- Rear wall of a drone's cargo box, with the loading opening.
- Datum: box centreline and lower edge. The box is 290 wide and 255 high.
- Cartons up to 200 wide and 160 high go in level. The floor's rear rim stands up to height 35.
- The side walls have lips reaching in to ±123, with M3 nuts at x ±132, heights 53, 128 and 213. The roof has one at x 0, height 242.
- A hatch of 232 × 200, centred at height 131, lies on the outside. Its hinges screw on at x 132, heights 78, 98, 163 and 183, into M3 nuts in the side wall's lip behind.
- Its latch turns at x -95, height 131, and a cam reaching 26 mm must catch behind this wall.
- The carton later drops straight down past the inside face, which must have no ledge.
- Outdoors; 60 a year.

The wall carries a hatch and squares up the box, so 1.2 mm 5052 sheet is enough. It is laser cut, with one bend.

The window is 226 × 190 mm and starts at height 36, 1 mm above the floor's rim, so a carton slides in over the sheet's edge without catching the rim. It leaves 13 mm beside the widest carton. The hatch still laps the edge by 3 mm at the sides and 5 mm above and below. The latch cam reaches x -121 and so grips 8 mm behind the window's edge. Corners have a 3 mm radius, which keeps nearly the full opening.

Only a 36 mm strip remains below the window. Its foot is bent outward by 12 mm: that stiffens the strip and leaves the inside smooth for the falling carton. Screw holes are 4 mm for M3, to take up the bends' tolerances.

The model, in FreeCAD:

```python
"""Box rear. Heights run along y and count from the ground under the drone: the wall's lower edge lies at y = 42. +z points into the box."""

import math

import FreeCAD as App
import Part
from FreeCAD import Vector

CLEAR = {3: 3.4, 4: 4.5}
BOX_W = 290
BOX_BOTTOM = 42
BOX_TOP = 297
SHEET, BEND_R = 1.2, 1.2
BEND = SHEET + BEND_R
PANEL_SCREW_X, PANEL_SCREW_Z, PANEL_TOP_SCREW_Z = 132, (95, 170, 255), 284
WINDOW_X = 113
WINDOW_Z = (78, 268)
WINDOW_R = 3
REAR_FLANGE = 12
HINGE_Z = (130, 215)
HINGE_HOLE_Z = 10
Y = Vector(0, 1, 0)
Z = Vector(0, 0, 1)
SIDES = (-1, 1)


def flange(start, out, up, length, height, sheet=SHEET, radius=BEND_R):
    """A right-angle bend and its leg on a sheet's edge. start: the edge's end on the outer face; it runs along out x up."""
    outer = sheet + radius
    s = math.sqrt(0.5)

    def at(u, v):
        return Vector(*start) + out * u + up * v

    bend = Part.Wire([
        Part.Arc(at(0, 0), at(outer * s, outer - outer * s), at(outer, outer)).toShape(),
        Part.LineSegment(at(outer, outer), at(outer, height)).toShape(),
        Part.LineSegment(at(outer, height), at(radius, height)).toShape(),
        Part.LineSegment(at(radius, height), at(radius, outer)).toShape(),
        Part.Arc(at(radius, outer), at(radius * s, outer - radius * s), at(0, sheet)).toShape(),
        Part.LineSegment(at(0, sheet), at(0, 0)).toShape(),
    ])
    return Part.Face(bend).extrude(out.cross(up) * length)


PANEL_SCREWS = [(0, PANEL_TOP_SCREW_Z)] + [(i * PANEL_SCREW_X, z) for i in SIDES for z in PANEL_SCREW_Z]
FRAME_HINGE_SCREWS = [(PANEL_SCREW_X, z + k * HINGE_HOLE_Z) for z in HINGE_Z for k in SIDES]


def end_panel(bottom, screws):
    panel = Part.makeBox(BOX_W, BOX_TOP - bottom, SHEET, Vector(-BOX_W / 2, bottom, 0))
    corners = [e for e in panel.Edges
               if e.BoundBox.ZLength > SHEET / 2 and e.CenterOfMass.y > PANEL_TOP_SCREW_Z]
    panel = panel.makeFillet(BEND, corners)
    holes = [Part.makeCylinder(CLEAR[3] / 2 + 0.3, SHEET + 2, Vector(x, y, -1))
             for x, y in PANEL_SCREWS + screws]
    return panel.cut(holes)


def rear_panel():
    panel = end_panel(BOX_BOTTOM + BEND, FRAME_HINGE_SCREWS)
    window = Part.makeBox(2 * WINDOW_X, WINDOW_Z[1] - WINDOW_Z[0], SHEET + 2,
                          Vector(-WINDOW_X, WINDOW_Z[0], -1))
    corners = [e for e in window.Edges if e.BoundBox.ZLength > SHEET]
    return panel.cut(window.makeFillet(WINDOW_R, corners))


part = rear_panel().fuse(
    flange((-BOX_W / 2, BOX_BOTTOM + BEND, SHEET), -Y, -Z, BOX_W, REAR_FLANGE))

result = part.removeSplitter()
Part.show(result)
```
